A robot arm's foot needs a firm base that fits two kinds of bench. Measured from the arm's vertical axis, one bench offers M8 slot nuts at the corners of a 280 mm square, and the other M10 threads at 113 mm pitch in a 3 x 3 grid whose middle one is not used. The foot is 171 mm across. Its six M8 x 20 bolts stand on a 149 mm circle from 30°, with 10 mm of their length below the foot, and two 8 mm dowels stand on the same circle at 0° and 240°. The arm tilts the base with up to 480 N m. The footprint may be 360 mm square, nothing may stand proud where the slot-nut screws sit, and hands touch the edges. The hall is dry; 600 are needed a year.

The base must spread a tilting load and take threads. Mild steel S235 plate, laser cut, is the cheap answer; milling, drilling and tapping follow, with the two dowel holes reamed to 8 H7 so that the pressed dowels hold, then blacking against rust.

- **Thickness:** 12 mm holds the foot bolts' full 10 mm of thread and keeps their tips 2 mm above the bench.
- **Size:** 320 mm square leaves 20 mm outside the slot-nut screws. Tilting about one edge, the far pair has a lever of 300 mm, so each screw pulls 480 / 0.3 / 2 = 800 N.
- **Foot bolts:** the most loaded one pulls 2 × 480 / (6 × 0.0745) = 2.1 kN, little for an M8.
- **Holes:** the four corner holes are countersunk, so their heads lie below the surface. The eight M10 holes are 11 mm, with 20 x 3 mm counterbores.
- **Edges:** the upper edges and the corners have 1.5 mm chamfers. The lower edge and the M10 holes' rims are broken 0.4 mm for hands.

The model, in CadQuery:

```python
"""Mounting plate."""

import math
import cadquery as cq

BREAK = 0.4  # on cut edges that a hand meets
SINK = 0.3  # countersunk heads lie this far under the plate's upper face
CLEAR = {2.5: 2.9, 3: 3.4, 4: 4.5, 5: 5.5, 6: 6.6, 8: 9}
FLAT_HEAD = 2.24  # ISO 10642: head over thread
PLATE, PLATE_T, PLATE_EDGE = 320, 12, 1.5
PLATE_GRID, PLATE_CORNER, PLATE_HOLE, PLATE_SINK, PLATE_SINK_DEPTH = 113, 140, 11, 20, 3
BENCH_SCREW = (8, 20)  # thread and length; into the bench's slot nuts
FOOT_BOLTS = {"m": 8, "length": 20, "r": 74.5, "n": 6, "start": 30}  # thread, length, circle's radius, count, first angle
FOOT_PIN, FOOT_PIN_ANGLES = (8, 16), (0, 240)  # not opposite: turned wrongly, the foot stands on a dowel


def sink_size(m):
    return FLAT_HEAD * m + 2 * SINK


def plate_holes():
    return [(x, y) for x in (-PLATE_GRID, 0, PLATE_GRID) for y in (-PLATE_GRID, 0, PLATE_GRID) if x or y]


def plate_corners():
    return [(x, y) for x in (-PLATE_CORNER, PLATE_CORNER) for y in (-PLATE_CORNER, PLATE_CORNER)]


def foot_pin_places():
    r = FOOT_BOLTS["r"]
    return [(r * math.cos(math.radians(a)), r * math.sin(math.radians(a))) for a in FOOT_PIN_ANGLES]


def is_hole_rim(edge):
    """The mouth of a counterbore, or of the hole in its floor."""
    z, r = edge.Center().z, edge.radius()
    return any(
        abs(z - rim_z) < 0.01 and abs(r - rim_r) < 0.01
        for rim_z, rim_r in ((PLATE_T, PLATE_SINK / 2), (PLATE_T - PLATE_SINK_DEPTH, PLATE_HOLE / 2))
    )


plan = cq.Workplane("XY").rect(PLATE, PLATE).extrude(PLATE_T).edges("|Z").chamfer(PLATE_EDGE)

plate = (
    cq.Workplane("XY")
    .box(PLATE, PLATE, PLATE_T, centered=(True, True, False))
    .faces(">Z").edges().chamfer(PLATE_EDGE)
    .faces("<Z").edges().chamfer(BREAK)
    .intersect(plan)
)
plate = (
    plate.faces(">Z").workplane(origin=(0, 0, PLATE_T))
    .pushPoints(plate_holes())
    .cboreHole(PLATE_HOLE, PLATE_SINK, PLATE_SINK_DEPTH)
    .edges("%CIRCLE").filter(is_hole_rim).chamfer(BREAK)
)
plate = (
    plate.faces(">Z").workplane(origin=(0, 0, PLATE_T))
    .pushPoints(plate_corners())
    .cskHole(CLEAR[BENCH_SCREW[0]], sink_size(BENCH_SCREW[0]), 90)
)
plate = (
    plate.faces(">Z").workplane(origin=(0, 0, PLATE_T))
    .polarArray(FOOT_BOLTS["r"], FOOT_BOLTS["start"], 360, FOOT_BOLTS["n"])
    .hole(FOOT_BOLTS["m"])
)
plate = (
    plate.faces(">Z").workplane(origin=(0, 0, PLATE_T))
    .pushPoints(foot_pin_places())
    .hole(FOOT_PIN[0])
)

result = plate
```
